The crawler hangs on its tether when it has to be dragged out of a sewer, and this part takes that pull: 2,200 N along its axis.

Datum: the hull's rear face, on the socket's axis.

The wall has a 22 mm reamed bore, 22 mm deep, and four M4 threads, 7.5 mm deep, on a 38 mm circle at 45°. There is free space up to 60 mm diameter on the wall. The hull holds 1 bar inside.

The plug has an M28 x 1.5 nut and a 24 mm sealing bore. Fully home, the bore covers the socket from 18.5 to 26 mm out; the nut's thread ends at 18.5 mm. The nut is 35 mm outside and reaches back to 8 mm from the wall. A contact insert of 15.95 mm diameter and 32 mm length is bonded in, and its front lies 26 mm out.

The plug is changed often with dirty hands. 120 a year.

Dirt, water and frequent plugging call for stainless steel; 303 turns and threads well. The part is turned from bar in one piece.

The pull enters at the M28 x 1.5 thread and leaves through a flange, 48 mm across and 4 mm thick, with four M4 screws at 550 N each. With cap screws, their heads end 8 mm out, level with the nut, which leaves no clearance. The heads reach in to 15.5 mm from the axis and the nut reaches out to 17.5 mm, so it can strike them before the plug is home. The socket is therefore fitted with M4 x 10 button-head screws (ISO 7380): their heads are 2.2 mm high and leave the nut 1.8 mm. Between thread and screw circle the flange bends at 6 x 2,200 x 5/(π x 28 x 4²) = 47 MPa.

Behind the flange a 21.95 mm spigot, 10 mm long, carries an O-ring in the hull's bore. It bears none of the pull, so 1.8 mm of wall under its groove is enough. In front of the thread a 23.95 mm nose carries the plug's O-ring. Being smaller than the thread, it lets the ring pass the nut untouched. A 16 mm bore runs through for the insert.

The part in build123d (millimetres):

```python
"""Tether socket."""

import math
from typing import NamedTuple
from build123d import *

DOWN = (0, 0, -1)
COARSE = {1.6: 0.35, 2: 0.4, 2.5: 0.45, 3: 0.5, 4: 0.7, 5: 0.8, 6: 1, 8: 1.25}
CLEAR = {1.6: 1.9, 2: 2.4, 2.5: 2.9, 3: 3.4, 4: 4.5, 5: 5.5, 6: 6.6, 8: 9}
COUNTERSINK = 2.24  # head diameter of ISO 10642, in thread diameters
LEAD_IN = 0.5
SMALL_GROOVE_W = 2.1
SMALL_SQUEEZED = 1.2


class Bore(NamedTuple):
    """A hole that starts at a point and runs one way. kind: drill, flat (flat bottom), ream, seat (bored, H7) or tap."""
    at: tuple
    way: tuple
    d: float
    depth: float
    kind: str = "drill"
    through: bool = False
    mouth: float = 0  # diameter of a 90 degree countersink or lead-in
    fine: float = 0  # pitch of a fine thread

    @property
    def pitch(self):
        return self.fine or COARSE[self.d]

    def point(self, depth):
        return tuple(a + w * depth for a, w in zip(self.at, self.way))


def clearance(at, way, d, depth, sunk=False):
    return Bore(at, way, CLEAR[d], depth, "drill", True, COUNTERSINK * d * sunk)


def drill(bores):
    """Cuts the holes into the part that is being built."""
    tools = []
    for b in bores:
        r, sink = b.d / 2, max(b.mouth - b.d, 0) / 2
        steps = [(0, 0), (r + sink, 0), *[(r, sink)] * (sink > 0), (r, b.depth)]
        if b.kind == "tap" and not b.through:
            steps += [(r - b.pitch / 2, b.depth), (r - b.pitch / 2, b.depth + 2 * b.pitch)]
        if b.kind == "ream" and not b.through:
            steps += [(r - 0.1, b.depth), (r - 0.1, b.depth + 0.6)]
        section = Face(Wire.make_polygon([(x, 0, z) for x, z in (*steps, (0, steps[-1][1]))]))
        tools.append(Solid.revolve(section, 360, Axis.Z).moved(Plane(b.at, z_dir=b.way).location))
    add(tools, mode=Mode.SUBTRACT)


def chamfered(points):
    """The corners of an outline; a third number on a point is its chamfer."""
    out = []
    for before, point, after in zip([points[-1], *points], points, [*points[1:], points[0]]):
        if len(point) == 2:
            out.append(point)
            continue
        for other in (before, after):
            share = point[2] / math.dist(point[:2], other[:2])
            out.append((point[0] + (other[0] - point[0]) * share, point[1] + (other[1] - point[1]) * share))
    return out


def turn(profile, axis=Axis.Z, mode=Mode.ADD):
    """Revolves a profile of (diameter, place along the axis[, chamfer]) about Z or Y."""
    with BuildSketch(Plane.XY if axis == Axis.Y else Plane.XZ) as section:
        with BuildLine():
            Polyline(chamfered([(p[0] / 2, *p[1:]) for p in profile]), close=True)
        make_face()
    revolve(section.sketch, axis, mode=mode)


def groove(d, root, start, width):
    return [(d, start), (root, start), (root, start + width), (d, start + width)]


def polar(r, degrees):
    return r * math.cos(math.radians(degrees)), r * math.sin(math.radians(degrees))


def bolt_circle(d, count, first=45):
    return [polar(d / 2, first + 360 * k / count) for k in range(count)]


SOCKET_BORE = 22
SOCKET_FLANGE_D = 48
SOCKET_CIRCLE = 38
SOCKET_THREAD = 28
SOCKET_L = 26
INSERT_D = 16
SOCKET_NOSE_D, SOCKET_NOSE_START, SOCKET_SEAL_Z = 24, 18, 21  # the plug seals on this nose
SOCKET_SCREWS = bolt_circle(SOCKET_CIRCLE, 4)
SOCKET_FLANGE_T, SOCKET_SPIGOT = 4, 10
TETHER_SOCKET = [(INSERT_D, -SOCKET_SPIGOT), (SOCKET_BORE - 0.05, -SOCKET_SPIGOT, LEAD_IN), *groove(SOCKET_BORE - 0.05, SOCKET_BORE - 2 * SMALL_SQUEEZED, -7, SMALL_GROOVE_W),
                 (SOCKET_BORE - 0.05, 0), (SOCKET_FLANGE_D, 0), (SOCKET_FLANGE_D, SOCKET_FLANGE_T, LEAD_IN), (SOCKET_THREAD, SOCKET_FLANGE_T),
                 (SOCKET_THREAD, SOCKET_NOSE_START, 1), (SOCKET_NOSE_D - 0.05, SOCKET_NOSE_START), *groove(SOCKET_NOSE_D - 0.05, SOCKET_NOSE_D - 2 * SMALL_SQUEEZED, SOCKET_SEAL_Z, SMALL_GROOVE_W),
                 (SOCKET_NOSE_D - 0.05, SOCKET_L, LEAD_IN), (INSERT_D, SOCKET_L, LEAD_IN)]
TETHER_SOCKET_BORES = [clearance((x, y, SOCKET_FLANGE_T), DOWN, 4, SOCKET_FLANGE_T) for x, y in SOCKET_SCREWS]  # for button heads: cap heads would meet the plug's nut

with BuildPart() as socket:
    turn(TETHER_SOCKET)
    drill(TETHER_SOCKET_BORES)

result = socket.part
```
